- Protects a servo motor's encoder from hoses and knocks, and carries its signal connector. Datum: shaft axis and the motor's flat rear face.
- Under it: an encoder 76 mm across whose wires reach 35.5 mm behind the face.
- Fixing: four M4 screws into the rear face, on a 104 mm circle at 45°, with 8 mm washers.
- A flat rubber band, 3.2 wide and 2 thick, seals the joint; it should close to 1.5.
- Connector: points up, 20 mm behind the face. Flange 38 square, on a rubber gasket that closes to 0.8; body 28, reaching 12 below the flange. Four M3 screws, 29.4 apart both ways, enter 3.7 mm. It stands 21 mm above its seat and may reach 90 above the axis.
- Room: 44 mm behind the face.
- 4,000 a year.

A drum with a tower on it, thin-walled and open on one side, is a natural die casting. A380 takes knocks and holds threads.

The drum is 88 outside and 39.5 deep with 3 mm walls, which leaves room for the encoder and 1 mm behind its wires. A 6 mm flange carries the M4 holes, far enough out for the washers to clear the drum.

The gasket lies in a recess 1.5 deep inside the rim. The rim itself stands on the motor's face, so the rubber always closes by a quarter, however hard the screws are turned. The screw holes are outside the gasket and need no seals.

The tower's machined top is 58.5 above the axis, which puts the connector's end near 80. That wall is at least 7 thick, so the M3 threads end blind and no water follows them in. The connector's hole is 28.6. The walls taper 1° outside and 1.6° inside, to leave the die.

The model, in FreeCAD:

```python
"""Encoder cover. The origin lies on the shaft axis in the motor's rear face; z points away from the motor, and y up."""

import math
import FreeCAD as App
import Part
from FreeCAD import Vector

STOCK = 0.5  # machining stock on die castings
CAST_R = 0.8
BAND_GASKET_GAP = 1.5
GASKET_W, GASKET_ROOM = 3.2, 0.8  # the rubber band's width, and the room that it spreads into
SIGNAL = dict(flange=38, t=2.5, pitch=29.4, hole=3.2, thread=31.75, high=18.5, body=28, under=8, cup=4, pin=1.6, cup_d=2.6, wire=1.4)
HOOD_H, HOOD_D, HOOD_WALL, HOOD_EDGE_R = 39.5, 88, 3, 5  # the encoder cover
HOOD_FLANGE, HOOD_CLIP, HOOD_FLANGE_T, HOOD_PCD, HOOD_TAB_W = 98, 17, 6, 104, 49
TOWER_W, TOWER_TO, TOWER_WALL, TOWER_R, SIGNAL_AT, TOWER_HOLE_D = 44, 58.5, 7, 2.5, 20, 28.6


def turned_by(point, degrees):
    a = math.radians(degrees)
    return point[0] * math.cos(a) - point[1] * math.sin(a), point[0] * math.sin(a) + point[1] * math.cos(a)


def ring_of(point, count, start=0):
    return [turned_by(point, start + 360 * k / count) for k in range(count)]


def corners(x, y):
    return [(x, y), (-x, y), (-x, -y), (x, -y)]


def lean(height, degrees):
    """How far a drafted wall moves over its height."""
    return abs(height) * math.tan(math.radians(degrees))


def rounded_outline(points, z=0, inset=0):
    """A wire from counterclockwise (x, y) corners; a third number rounds that corner. An inset needs all corners round."""
    bends = []
    for k, (x, y, *radius) in enumerate(points):
        here = Vector(x, y, z)
        if not radius:
            bends.append([here])
            continue
        r = radius[0]
        back, on = ((Vector(p[0], p[1], z) - here).normalize() for p in (points[k - 1], points[(k + 1) % len(points)]))
        half = back.getAngle(on) / 2
        run = r / math.tan(half)
        inward = (back + on).normalize()
        middle = here + inward * (r / math.sin(half))
        crest = here + inward * (r / math.sin(half) - r)
        hollow = on.cross(back).z < 0
        share = (r + inset if hollow else r - inset) / r
        bends.append([middle + (p - middle) * share for p in (here + back * run, crest, here + on * run)])
    edges = []
    for bend, following in zip(bends, bends[1:] + bends[:1]):
        if len(bend) == 3:
            edges.append(Part.Arc(*bend).toShape())
        if (following[0] - bend[-1]).Length > 1e-6:
            edges.append(Part.LineSegment(bend[-1], following[0]).toShape())
    return Part.Wire(edges)


def drafted(points, foot, height, draft):
    """A solid on a rounded outline whose walls lean inwards."""
    low = rounded_outline(points, foot)
    high = rounded_outline(points, foot + height, lean(height, draft))
    return Part.makeLoft([low, high], True, True)


def octagon(across, clip):
    return [p for a in (0, 90, 180, 270) for p in (turned_by((across / 2, across / 2 - clip), a), turned_by((across / 2 - clip, across / 2), a))]


def hood_flange_outline(top=TOWER_TO):
    flange = [(x, y, 5) for x, y in octagon(HOOD_FLANGE, HOOD_CLIP)]
    return flange[:2] + [(HOOD_TAB_W / 2, HOOD_FLANGE / 2, 2), (HOOD_TAB_W / 2, top, 2), (-HOOD_TAB_W / 2, top, 2), (-HOOD_TAB_W / 2, HOOD_FLANGE / 2, 2)] + flange[2:]


def hood_room_outline(grow=0):
    """The room in the encoder cover's drum and tower, at its rim and so much larger all round."""
    r, side, top = HOOD_D / 2 - HOOD_WALL + grow, TOWER_W / 2 - HOOD_WALL + grow, TOWER_TO - TOWER_WALL + grow
    start = math.degrees(math.acos(side / r))
    step = (180 + 2 * start) / 2
    drum = [(*turned_by((r / math.cos(math.radians(step / 2)), 0), 180 - start + step * (k + 0.5)), r) for k in range(2)]
    return [(side, top, TOWER_R + grow), (-side, top, TOWER_R + grow), turned_by((r, 0), 180 - start), *drum, turned_by((r, 0), start)]


SIGNAL_SCREWS = corners(SIGNAL["pitch"] / 2, SIGNAL["pitch"] / 2)
HOOD_SCREWS = ring_of((HOOD_PCD / 2, 0), 4, 45)
TAP_DRILL = {2.5: 2.05, 3: 2.5, 4: 3.3, 5: 4.2, 6: 5, 8: 6.8}
PITCH = {2.5: 0.45, 3: 0.5, 4: 0.7, 5: 0.8, 6: 1, 8: 1.25}
CLEARANCE = {3: 3.4, 4: 4.5}
SIGNAL_TAP = 4.5


def drilled_depth(size, thread):
    return thread + 2.5 * PITCH[size]


def tapped_hole(size, thread, place, down):
    """A blind tapped hole: the thread at its major diameter, then the tap drill and its point."""
    r, deep = TAP_DRILL[size] / 2, drilled_depth(size, thread)
    hole = Part.makeCylinder(size / 2, thread, place, down)
    drill = Part.makeCylinder(r, deep - thread, place + down * thread, down)
    point = Part.makeCone(r, 0, r * math.tan(math.radians(20)), place + down * deep, down)
    return hole.multiFuse([drill, point])


def hood_body(wall, foot, top, draft):
    """The encoder cover's drum and the tower for its receptacle, so far inside its skin."""
    r, high = HOOD_D / 2 - wall, HOOD_H - wall
    drum = Part.makeCone(r, r - lean(high - foot, draft), high - foot, Vector(0, 0, foot))
    drum = drum.rotated(Vector(0, 0, 0), Vector(0, 0, 1), 90)  # the seam lies inside the tower
    drum = drum.makeFillet(HOOD_EDGE_R - wall, [e for e in drum.Edges if e.CenterOfMass.z > high - 0.01])
    side = TOWER_W / 2 - wall
    tower = drafted([(side, top, TOWER_R), (-side, top, TOWER_R), (-side, 0, TOWER_R), (side, 0, TOWER_R)], foot, high - foot, draft)
    return drum.fuse(tower).removeSplitter()


def encoder_cover_casting():
    """As it leaves the die, which parts at its rim."""
    rim, top = -STOCK, TOWER_TO + STOCK + lean(HOOD_H, 1)
    casting = hood_body(0, rim, top - 0.3, 1)
    # the sharp hollow edges between the drum and the tower's sides
    inside_corners = [e for e in casting.Edges if 30 < e.CenterOfMass.y < 40]
    casting = casting.makeFillet(CAST_R, inside_corners)
    casting = casting.fuse(drafted(hood_flange_outline(top), rim, HOOD_FLANGE_T + STOCK, 2.2))
    return casting.cut(hood_body(HOOD_WALL, rim, TOWER_TO - TOWER_WALL, 1.6))


HOOD_RECESS = Part.Face(rounded_outline(hood_room_outline(GASKET_W + GASKET_ROOM)))

# machined flat at the rim and on the tower
cover = encoder_cover_casting().common(Part.makeBox(200, 100 + TOWER_TO, 100, Vector(-100, -100, 0)))
cover = cover.cut(HOOD_RECESS.extrude(Vector(0, 0, BAND_GASKET_GAP)))  # for the gasket; the rim round it stands on the motor's face
for x, y in HOOD_SCREWS:
    cover = cover.cut(Part.makeCylinder(CLEARANCE[4] / 2, 20, Vector(x, y, -5)))
INTO_TOWER = Vector(0, -1, 0)
cover = cover.cut(Part.makeCylinder(TOWER_HOLE_D / 2, TOWER_WALL + 4, Vector(0, TOWER_TO, SIGNAL_AT), INTO_TOWER))
for x, z in SIGNAL_SCREWS:
    cover = cover.cut(tapped_hole(3, SIGNAL_TAP, Vector(x, TOWER_TO, SIGNAL_AT + z), INTO_TOWER))

result = cover
Part.show(result)
```
